The front brush of a pool robot turns in two of these bearings, one in each holder. Distances run outward from the holder's inner face.

- The holder's bore is open at both ends, 29.3 mm long, and tapers from 17.0 mm to 16.3 mm.
- The spindle is acetal and tapers from 11.94 mm at 0 to 11.43 mm at 29.3 mm.
- The brush's end flange turns 1.9 mm inside the holder's face and may push outward against the bearing.
- The part is pressed in from the inner side and must not work through.
- At the driven end a jammed brush loads it with up to 170 N; normal speed is 110 rpm.
- Surroundings: chlorinated water, grit, no grease.
- 120,000 are needed each year.

Grease-free running in pool water points to acetal, and a plain sleeve with a flange comes from a simple two-plate mould. But the spindle is acetal too, and without grease acetal wears quickly on itself. So the sleeve is PBT, which runs well on acetal. Hot water breaks PBT down, but at a pool's temperature this is very slow. The mould is cut for PBT's shrinkage, to give the sizes below.

Both neighbours taper, so the sleeve tapers with them. Outside it starts at 17.08 mm and keeps 0.08 mm of interference along the holder. Inside it runs from 12.3 to 11.74 mm, about 0.3 mm larger than the spindle all the way. The wall stays near 2.4 mm, which moulds evenly. The last millimetre outside is reduced as a lead-in.

A 22 mm flange, 1.5 mm thick, stops the sleeve at the holder's face and takes the brush's end thrust, with 0.4 mm left free. Its mouth is chamfered for the spindle.

Using the full 29.3 mm keeps pressure low: 170 N / (12 × 29.3) = 0.5 MPa on average. The driven end is loaded from outside the bearing, so its outer edge sees more.

The part in CadQuery (millimetres):

```python
"""Brush bushing, moulded in PBT to run on an acetal spindle."""

import math
import cadquery as cq

DRAFT = 0.7
PLAY = 0.3  # on the diameter of plain bearings
GRIP = 0.08  # interference in the holder, on the diameter
SPINDLE_D = 12
BRUSH_SEAT = 17
HOLDER_Y = 145.2
HOLDER_END = 174.5


def slope(degrees):
    return math.tan(math.radians(degrees))


length, bore, r = HOLDER_END - HOLDER_Y, (SPINDLE_D + PLAY) / 2, (BRUSH_SEAT + GRIP) / 2
bushing = (
    cq.Workplane("XZ")
    .polyline([(bore + 0.5, -1.5), (11, -1.5), (11, 0), (r, 0), (r - (length - 1) * slope(DRAFT), length - 1), (r - 0.6, length),
               (bore - length * slope(0.55), length), (bore, -1)])
    .close()
    .revolve(360, (0, 0, 0), (0, 1, 0))
)

result = bushing
```
